Dirt and wash water should be kept off a lock nut and the adjusting screw in it, yet a fitter must be able to uncover them without tools. The cap sits on the end face of a steel hexagon, 17 mm across flats, where a neck of Ø13.7 and 1 mm length leads to a bead of Ø14.4 ending 2 mm from the face; the nut, 10 mm across flats, reaches 5 mm and the M6 screw up to 7.7 mm. A 17 mm ring spanner must pass over the cap, air pressure is sealed elsewhere, and 3,000 are needed a year.

A soft cap can hold itself on, so it needs no thread or screw. It is moulded in TPE, with a lip inside its mouth that snaps behind the steel bead.

The lip is Ø13.8 and the bead Ø14.4, so it stretches by about 4% on the way over. Ramps on both sides of the lip let the cap go on and come off by hand. They also let the moulding strip off its core, so the tool needs no moving parts for the undercut.

The lip alone would keep off coarse dirt but not wash water, for it is 0.1 mm wider than the neck. The bore behind it (`CAP_ROOM_D`) does the sealing: at Ø14.2 it grips the bead with 0.2 mm of squeeze on the diameter, where a Ø14.5 bore would be 0.1 mm wider than the bead, and nowhere would the rubber press on the steel. Stretched over the bead, a Ø17 rim would swell to almost Ø17.2 and rub in a 17 mm spanner, so the rim (`CAP_D`) is Ø16.6; it swells to Ø16.8 and keeps a wall of 1.2 mm at the mouth.

Outside, the cap tapers from Ø16.6 to Ø15.2 over 9.5 mm, so a spanner slides over it to the hexagon. The taper also serves as draft. The top is 1.2 mm thick, which leaves 8.3 mm inside, 0.6 mm more than the screw needs. The 1.4 mm outer radius leaves no sharp rim to catch.

The part in CadQuery (millimetres):

```python
"""Cap."""

import cadquery as cq

HEX_END = 13
BEAD_NECK_L = 1
BEAD_END = 15
CAP_D, CAP_END_D, CAP_L, CAP_R, CAP_WALL = 16.6, 15.2, 9.5, 1.4, 1.2  # the rim swells to 16.8 on the bead, and still passes a 17 spanner
CAP_LIP_D, CAP_LIP_LEAD, CAP_LIP_L, CAP_ROOM_D = 13.8, 0.5, 0.6, 14.2  # a soft lip with ramps on both sides: on and off with about 20 N; the room behind it seals on the 14.4 bead


def half_section(points):
    """The sketch of a turned shape, from its (diameter, z) corners."""
    return cq.Workplane("XZ").polyline([(d / 2, z) for d, z in points]).close()


cap = (
    half_section([(0, 0), (CAP_D, 0), (CAP_END_D, CAP_L), (0, CAP_L)])
    .revolve(360, (0, 0, 0), (0, 1, 0))
    .faces(">Z").edges().fillet(CAP_R)
)
room = [(0, 0), (CAP_ROOM_D, 0), (CAP_LIP_D, CAP_LIP_LEAD), (CAP_LIP_D, CAP_LIP_L), (CAP_ROOM_D, BEAD_NECK_L), (CAP_ROOM_D, BEAD_END - HEX_END),
        (CAP_END_D - 2 * CAP_WALL + 0.2, CAP_L - CAP_WALL), (0, CAP_L - CAP_WALL)]
cap = cap.cut(half_section(room).revolve(360, (0, 0, 0), (0, 1, 0)))
cap = cap.faces("|Z").faces(">Z[1]").edges().fillet(CAP_WALL / 2)

result = cap
```
